A short geared shaft in a robot's wrist runs in two angular-contact bearings, 15 x 35 x 11 mm, set back to back. They need a light preload, so that the gears keep their mesh in both directions. This part stands between the two inner rings.

- The shaft is ground to 15 mm.
- The faces of the inner rings reach from 15 to about 21 mm across.
- Measured from the first bearing's inner end face, the second bearing begins at 20 mm. Other parts hold the outer rings at that distance, and it is measured at each assembly.
- Once clamped, the inner rings must stand 0.01 to 0.02 mm closer together than the outer ones.
- An M6 screw in the shaft's end clamps the stack with about 9 kN.

Two shafts in each robot, 6,000 parts a year.

Everything here hangs on one length, held to hundredths of a millimetre. The part is a plain ring of C45, turned from tube, with both ends ground.

Its nominal length is 20 mm, but it is made 20.2 mm long. At assembly it is ground to 0.01 mm less than the measured distance between the outer rings. When the screw draws the inner rings together, that difference becomes preload. The extra 0.2 mm is stock for this grinding: a sleeve made at 20 mm would be too short, and the preload too high, wherever the outer rings measure more than 20.01 mm apart. At the nominal distance 0.21 mm comes off one end, and 0.29 mm of its 0.5 mm chamfers is left.

The outside is 20 mm, nearly the full height of the rings' faces and still clear of the balls. With a 15.2 mm bore that gives 133 mm² of section. Under 9 kN the stress is 68 MPa, and the ring shortens by 68 / 210,000 × 20 = 0.006 mm. Together with the ground difference that makes 0.016 mm, inside the range. A 1.5 mm wall would shorten by 0.011 mm and push the preload past it.

The bore has 0.2 mm of play on the shaft, so the sleeve slides on and its ground ends alone decide how it sits.

CAD program (CadQuery, mm):

```python
"""Cross sleeve. z runs along the shaft, and the first bearing's inner end face lies at z = 43."""

import cadquery as cq

LEAD = 0.5  # lead-in chamfer of bores, spigots and shaft ends
BEARING_WIDTH = 11  # 7202B
CROSS_BEARINGS_Y = (32, 63)
CROSS_COLLAR = 20
SLEEVE_BORE = 15.2
SLEEVE_STOCK = 0.2  # on the length; ground off at assembly, to 0.01 less than the outer rings' distance

CROSS_GAP = CROSS_BEARINGS_Y[0] + BEARING_WIDTH
SLEEVE_END = CROSS_BEARINGS_Y[1] + SLEEVE_STOCK

result = (
    cq.Workplane("XY", origin=(0, 0, CROSS_GAP))
    .circle(CROSS_COLLAR / 2)
    .circle(SLEEVE_BORE / 2)
    .extrude(SLEEVE_END - CROSS_GAP)
    .edges("%CIRCLE")
    .chamfer(LEAD)
)
```
